This is the front half of a toy puppy's ball head. It carries the eyes, nose and a bone sensor. Datum: the ball's centre, z forward along the head's axis (30° below level), y up, x sideways; mm.

- Rear shell: radius 48.7, meets yours at z = 0. Its tongue is 1.2 long and 95 across. Its 2.6 × 8 screws meet your shell at (±19, 38.3, 0) and, through tubes, at (±31, −18, 10).
- Body plate holding the neck: y −50.6 to −49.2, with a notch to x = ±10.15 and z = 4.25. Cables pass through.
- Ears: 6 mm square pegs along x at y = 12, half in each shell, seated at x = ±48.3. Each takes 90 N down.
- Eye unit: fixed at (±13, −16, 34.5) and (0, 36, 15.5).
- Dark visor: lies behind a window 92 wide and 42 high, seen level.
- Visor border: a ring 3.3 wide, glued into that window.
- Nose: fixed at (0, −4).
- Sensor: 2.2 across, 14 long, along z at (0, −12), centred at z = 41.

100,000 a year, indoors.

Nearly everything in this shell points along z, so it can be one ABS moulding that opens that way. The wall is 2 mm. The window's walls flare outward, which lets the cavity form it.

Four bosses take the head screws from behind, so none shows on the face. The lower two start 10 mm inside the seam, and a 1.2 mm rib ties each boss to the wall. A groove 1.4 mm deep takes the rear shell's tongue.

The ear notches are 3.1 mm deep, half of a 6.2 mm square. If this shell took the whole 90 N, the 6 mm² of the notch's lower wall that the groove leaves would see 15 MPa, which ABS bears. The neck is a half tube with flanges above and below the body plate.

The sensor's socket stops its glass and has a 1.2 mm slit for the front lead. Panel lines are 0.4 mm deep. Under the jaw the line ends on a ledge cut along y, because a wall along z would leave a feather edge there.

The part in build123d (millimetres):

```python
"""Face shell."""

import math
from collections import namedtuple
from functools import cache
from itertools import accumulate
from build123d import *

DRAFT, CORE_DRAFT, SHUT_OFF = 1, 0.6, 3  # on walls; on ribs, bosses and bores; where the mould's halves slide shut
WALL, THIN_WALL, RIB = 2, 1.6, 1.2  # the shell; the neck's tube; ribs
SEAM_GAP = 0.15
RUN_PLAY = 0.25
GLUE_GAP = 0.08
LEAD_IN = 0.4
LAP = 1.2  # the tongue between two shells
GROOVE_W, GROOVE_DEPTH = 0.8, 0.4  # panel lines
FAR = 70  # beyond every shell
Screw = namedtuple("Screw", "d length head high pilot boss")
SHELL_SCREW = Screw(2.6, 8, 4.9, 2.2, 2, 5.4)
SMALL_SCREW = Screw(2.2, 6.5, 4.2, 1.8, 1.7, 4.6)
WELL_FLOOR = 1.5
HEAD_TILT = 30
HEAD_R = 48.7
FACE = [(0, -48.7, 48.7, 48.7), (6, -47.9, 48.2, 48.2), (13, -45.8, 46.9, 46.9), (20, -43.2, 44.4, 44.5), (27, -40.3, 40.5, 40.8),
        (34, -36.5, 34.7, 35.8), (40, -32.2, 27.1, 30), (44.6, -28, 18.2, 24.4), (48.2, -23.8, 7.8, 18.8), (50.9, -19.8, -1.2, 13),
        (52.5, -16, -6.6, 7.4), (53.2, -12.4, -10, 2)]  # at each Z: lowest, highest, half width
HEAD_SCREWS = {(19, 38.3): 0, (-19, 38.3): 0, (31, -18): 10, (-31, -18): 10}  # and how far the rear shell's well for it reaches past the seam
CROSS_LINES = [[(12.5, 50), (14, 45), (15, 40.5), (11, 38.2), (0, 37.2)],
               [(20, -36), (17, -29), (12, -20), (7, -14.5), (0, -12.5)]]  # halves of the lines round the forehead and the mouth
FACE_LINES = [[(22, -15), (12.2, -20)], [(26.5, -24), (16.9, -28.9)], [(28.5, -28.4), (18.9, -33.4)],
              [(26.2, -23.8), (28.5, -28.7)]]  # and their mirror images
JAW_LINE = [(34, -35.6), (24, -38.6), (14, -39.2), (0, -39)]  # half of its upper edge
JAW_LEDGE = [(30.8, -1), (29, 5.5), (24, 12.6), (14, 22.4), (7, 26.5), (0, 27.9)]  # and of its lower edge, in X and Z
BROW_LINE, BROW_LEDGE = [(7.5, 49), (7.5, 37.8)], 12.2  # and its mirror image; the Z at which they end
BROW_STEP = (47.9, 8, (-13.8, 13.8, 40, 50))
NECK_HALF = 10
NECK_FRONT = 4
NECK_FLANGE = 2
NECK_TOP, NECK_BOTTOM = -48.9, -50.9  # the groove that the torso holds
VISOR = [(0, 8), (10, 9), (19, 12.8), (27, 17.3), (35, 19.5), (41.5, 15.5), (45.8, 5), (46, -7), (42.5, -17.5), (35.5, -22), (27, -22.8), (17, -21.5),
         (8, -20.2), (0, -20)]  # seen level, from the head's centre
VISOR_APEX = (0, 23, -10)
NOSE_PEG, NOSE_SEAT = (0, -4), 44.5
MASK_TOP = 17
MASK_BOTTOM = -21
Lug = namedtuple("Lug", "seat wide edge")  # the Z of the boss that it lies on, its width, and the mask's edge that it leaves
MUZZLE_LUG, BROW_LUG = Lug(seat=34.5, wide=7, edge=MASK_BOTTOM), Lug(seat=15.5, wide=14, edge=MASK_TOP)
MASK_SCREWS = {(13, -16): MUZZLE_LUG, (-13, -16): MUZZLE_LUG, (0, 36): BROW_LUG}
REED_AT = (0, -12)
REED_Z = 41
REED_D = 2.2
REED_L = 14
REED_SLIT = 1.2  # in its socket, for the front lead and its wire
EAR_PEG_Y = 12
EAR_PEG = 6
EAR_SEAT = 48.3
EAR_INNER_SEAT = 43.2
EAR_PAD = 5.2
O = (0, 0)
LEVEL = Plane.XY.rotated((-HEAD_TILT, 0, 0))  # in the head's frame: Z level and forward


def polar(origin, radius, angle):
    return origin[0] + radius * math.cos(math.radians(angle)), origin[1] + radius * math.sin(math.radians(angle))


def way_to(a, b):
    return math.degrees(math.atan2(b[1] - a[1], b[0] - a[0]))


def slope(angle):
    return math.tan(math.radians(angle))


def inset(points, by):
    """A closed, anticlockwise row of points, moved inward; by is one size, or one for each point."""
    out = []
    for k, p in enumerate(points):
        before, here, after = (Vector(*q[:2]) for q in (points[k - 1], p, points[(k + 1) % len(points)]))
        way = ((here - before).normalized() + (after - here).normalized()) / 2
        size = (by[k] if isinstance(by, list) else by) / max(way.length, 0.5) / way.length
        out.append((here.X - way.Y * size, here.Y + way.X * size))
    return out


def chords(points):
    return [0, *accumulate(math.dist(a[:2], b[:2]) for a, b in zip(points, [*points[1:], points[0]]))]


def cornered(points):
    return [[p] for p in points]


def contour(shape, by, level, plane=Plane.XY):
    """A closed wire. shape: the points of one smooth curve, or runs of points that meet at corners."""
    smooth = not isinstance(shape[0], list)
    flat = shape if smooth else [p for run in shape for p in run]
    points, along = [plane.from_local_coords((*p, level)) for p in inset(flat, by)], chords(flat)
    if smooth:
        return Wire([Edge.make_spline(points, periodic=True, parameters=along)])
    starts, points = [0, *accumulate(map(len, shape))], [*points, points[0]]
    return Wire([Edge.make_line(*points[a:b + 1]) if b - a == 1 else Edge.make_spline(points[a:b + 1], parameters=along[a:b + 1])
                 for a, b in zip(starts, starts[1:])])


def prism(shape, *levels, plane=Plane.XY):
    """A solid through levels of (height, inset of the outline)."""
    return Solid.make_loft([contour(shape, by, level, plane) for level, by in levels], ruled=True)


def drafted(shape, start, end, draft=CORE_DRAFT, by=0.0, plane=Plane.XY):
    """An outline, true at level start, that widens by its draft toward level end; a negative draft narrows it."""
    return prism(shape, (start, by), (end, by - abs(end - start) * slope(draft)), plane=plane)


def block(x0, x1, y0, y1, start, end, draft=CORE_DRAFT, plane=Plane.XY):
    return drafted(cornered([(x0, y0), (x1, y0), (x1, y1), (x0, y1)]), start, end, draft, plane=plane)


def tongue(shape, tip, root, plane=Plane.XY):
    """A drafted outline with a lead-in round its tip."""
    step = math.copysign(2 * LEAD_IN, root - tip)
    return prism(shape, (tip, 0.8 * LEAD_IN), (tip + step, 0), (root, -abs(root - tip) * slope(CORE_DRAFT)), plane=plane)


def oblong(at, way, x0, x1, y0, y1):
    """The corners of a rectangle whose X points that way."""
    return cornered([polar(polar(at, x, way), y, way + 90) for x, y in ((x0, y0), (x1, y0), (x1, y1), (x0, y1))])


def web(a, b, thick, start, end, draft=CORE_DRAFT):
    way = way_to(a, b)
    return drafted(cornered([polar(a, thick / 2, way - 90), polar(b, thick / 2, way - 90), polar(b, thick / 2, way + 90),
                             polar(a, thick / 2, way + 90)]), start, end, draft)


def peg(at, d, start, end, draft=CORE_DRAFT, plane=Plane.XY):
    """Round, d across at level start, and widening by its draft toward level end."""
    base = Plane(plane.from_local_coords((*at, start)), plane.x_dir * 0.8 + plane.y_dir * 0.6, plane.z_dir * (1 if end > start else -1))
    high = abs(end - start)
    return Solid.make_cone(d / 2, d / 2 + high * slope(draft), high, base) if draft else Solid.make_cylinder(d / 2, high, base)


def mouth(at, d, level, inward, size=LEAD_IN):
    """The lead-in of a bore that opens at that level; inward: the sign of the way in."""
    return peg(at, d + 2 * size, level, level + inward * (size + 0.2), -45)


def pilot(at, screw, start, end, plane=Plane.XY):
    return peg(at, screw.pilot + 0.1, start, end, -CORE_DRAFT, plane)


def boss(at, screw, start, end, plane=Plane.XY, deep=None, more=0.0):
    """A screw boss with its pilot hole, from its tip at level start toward the wall."""
    floor = end if deep is None else start + math.copysign(deep, end - start)
    return peg(at, screw.boss + more, start, end, plane=plane) - pilot(at, screw, start, floor, plane)


def panel_lines(paths, under, floor=-1):
    """The steel that sinks panel lines into a skin, down to the body under it and no lower than floor."""
    strips = []
    for path in paths:
        ways = [way_to(path[max(k - 1, 0)], path[min(k + 1, len(path) - 1)]) for k in range(len(path))]
        out, back = ([polar(p, GROOVE_W / 2, way + turn) for p, way in zip(path, ways)] for turn in (-90, 90))
        strips += drafted([out[:-1], out[-1:], back[:0:-1], back[:1]], floor, FAR, 0.1).cut(under).solids()
    return strips


def step_line(radius, level, limits):
    """A panel line that runs round the way in which the mould opens is a small step, whose wall runs out into the skin"""
    return block(*limits, level, level + 4, 0) - peg(O, 2 * (radius - GROOVE_DEPTH), level, level + 4, -DRAFT)


def ring_of(x, y, a, b, z):
    points = [(x + a * math.cos(t), y + b * math.sin(t), z) for t in (math.radians(22.5 * k - 80) for k in range(16))]
    return Wire([Edge.make_spline(points, periodic=True, parameters=list(range(17)))])


def on_skin(skin, points, plane=Plane.XY):
    """Points of a plane, carried along its normal out to a skin."""
    rays = [Axis(plane.from_local_coords((*at, 0)), plane.z_dir) for at in points]
    return [max((hit for hit, _ in skin.find_intersection_points(ray)), key=plane.z_dir.dot) for ray in rays]


def flare(rim, apex, more, start, end):
    """A cone from its apex through an anticlockwise rim that is widened by more, between two levels."""
    apex, steps = Vector(apex), [0, *accumulate((b - a).length for a, b in zip(rim, [*rim[1:], rim[0]]))]
    rays = [p - apex + (rim[(k + 1) % len(rim)] - rim[k - 1]).cross(p - apex).normalized() * more for k, p in enumerate(rim)]
    loops = [Edge.make_spline([apex + ray * ((z - apex.Z) / ray.Z) for ray in rays], periodic=True, parameters=steps) for z in (start, end)]
    return Solid.make_loft([Wire([loop.trim(k / 8, (k + 1) / 8) for k in range(8)]) for loop in loops], ruled=True)


@cache
def face_skin(under=0.0):
    size = 1 - under / HEAD_R
    return Solid.make_loft([ring_of(0, (low + high) / 2 * size, half * size, (high - low) / 2 * size, z * size) for z, low, high, half in FACE])


@cache
def window(more):
    half = [*reversed(VISOR), *((-x, y) for x, y in VISOR[1:-1])]
    return flare(on_skin(face_skin(), half, LEVEL), VISOR_APEX, more, 3, 58)


def neck(reach):
    # The neck with its two flanges, and the way for the cables through it
    wide, far = NECK_HALF + NECK_FLANGE, reach + NECK_FLANGE
    steel = [block(-wide, wide, NECK_TOP, -45, 0, far, -CORE_DRAFT),
             block(-NECK_HALF, NECK_HALF, NECK_BOTTOM - 1, NECK_TOP + 1, 0, reach, -CORE_DRAFT),
             block(-wide, wide, -FAR, NECK_BOTTOM, 0, far, -CORE_DRAFT) & block(-FAR, FAR, NECK_BOTTOM - WALL, 0, 0, far, -SHUT_OFF)]
    return steel, block(THIN_WALL - NECK_HALF, NECK_HALF - THIN_WALL, NECK_BOTTOM - 4, -42, -2, reach - THIN_WALL, -CORE_DRAFT)


def ear_seats():
    # Pads on the outside, ribs inside that only the rear shell has, and the square notches through them
    pads, ribs, notches, half = [], [], [], EAR_PEG / 2 + 0.1
    for side in (1, -1):
        pads.append(block(*sorted((side * 45, side * EAR_SEAT)), EAR_PEG_Y - EAR_PAD, EAR_PEG_Y + EAR_PAD, 0, EAR_PAD, -SHUT_OFF))
        ribs.append(tongue(oblong((0, EAR_PEG_Y), 0, *sorted((side * EAR_INNER_SEAT, side * 52)), -EAR_PAD, EAR_PAD), 0, 22))
        notches.append(block(*sorted((side * 40, side * 54)), EAR_PEG_Y - half, EAR_PEG_Y + half, -2, half, 0))
    return pads, ribs, notches


def tie(at, thick, start):
    """The rib from a boss out to the wall."""
    way = way_to((0, 0), at)
    return web(polar(at, 1.8, way), polar((0, 0), HEAD_R + 1, way), thick, start, 40)


def across(half):
    return [*half, *((-x, y) for x, y in half[-2::-1])]


def both_sides(lines):
    return [[(side * x, y) for x, y in line] for line in lines for side in (1, -1)]


def jaw_line():
    """Where the skin is steep, a panel line's lower wall is a ledge cut along Y; one along Z would leave a feather edge"""
    upper, lower = across(JAW_LINE), across(JAW_LEDGE)[::-1]
    behind = drafted([upper[:-1], upper[-1:], [(-40, -55)], [(40, -55)]], -2, 40, 0.1)
    above = drafted([lower[:-1], lower[-1:], [(45, -1)], [(45, 45)], [(-45, 45)], [(-45, -1)]], 30, 60, 0, plane=Plane.XZ)
    return (behind & above).cut(face_skin(GROOVE_DEPTH))


@cache
def face_outside():
    lines = [*map(across, CROSS_LINES), *both_sides(FACE_LINES)]
    with BuildPart() as outside:
        add(face_skin())
        add(window(GLUE_GAP) - face_skin(WALL + 0.5), mode=Mode.SUBTRACT)
        add([*panel_lines(lines, face_skin(GROOVE_DEPTH)), *panel_lines(both_sides([BROW_LINE]), face_skin(GROOVE_DEPTH), BROW_LEDGE), jaw_line(),
             step_line(*BROW_STEP)], mode=Mode.SUBTRACT)
        add([*neck(NECK_FRONT)[0], *ear_seats()[0]])
        add(peg(NOSE_PEG, SMALL_SCREW.boss + SEAM_GAP, NOSE_SEAT + WELL_FLOOR, FAR), mode=Mode.SUBTRACT)
    return outside.part


def reed_socket():
    # It takes the front half of the reed switch, whose glass stops on its floor
    bore = REED_D + RUN_PLAY
    with BuildPart() as socket:
        add(peg(REED_AT, REED_D + 2 * RIB, REED_Z, 58))
        add([peg(REED_AT, bore, REED_Z, REED_Z + REED_L / 2, -CORE_DRAFT), mouth(REED_AT, bore, REED_Z, 1),
             drafted(oblong(REED_AT, 270, -REED_SLIT / 2, bore + RIB, -REED_SLIT / 2, REED_SLIT / 2), REED_Z, 58, -CORE_DRAFT)], mode=Mode.SUBTRACT)
    return socket.part


@cache
def face_room():
    notches = ear_seats()[2]
    with BuildPart() as room:
        add(face_skin(WALL))
        add([reed_socket(), *(tie(at, RIB, reach + 1) for at, reach in HEAD_SCREWS.items()),
             *(boss(at, SHELL_SCREW, reach, 45) for at, reach in HEAD_SCREWS.items()),
             *(boss(at, SMALL_SCREW, lug.seat, 58) for at, lug in MASK_SCREWS.items()),
             peg(NOSE_PEG, SMALL_SCREW.boss + 2 * RIB + SEAM_GAP, NOSE_SEAT, 58)], mode=Mode.SUBTRACT)
        add([peg((0, 0), 2 * HEAD_R - WALL + 0.25, -1, LAP + 0.2, -DRAFT) - peg((0, 0), 2 * HEAD_R - 2 * WALL - 0.8, -2, 3, 0),  # groove
             *notches, neck(NECK_FRONT)[1], peg(NOSE_PEG, SMALL_SCREW.d + 0.3, NOSE_SEAT - 1, NOSE_SEAT + WELL_FLOOR + 0.5, 0)])
    return room.part


outside = face_outside()
room = face_room()

with BuildPart() as piece:
    add(outside)
    add(room, mode=Mode.SUBTRACT)

result = piece.part
```
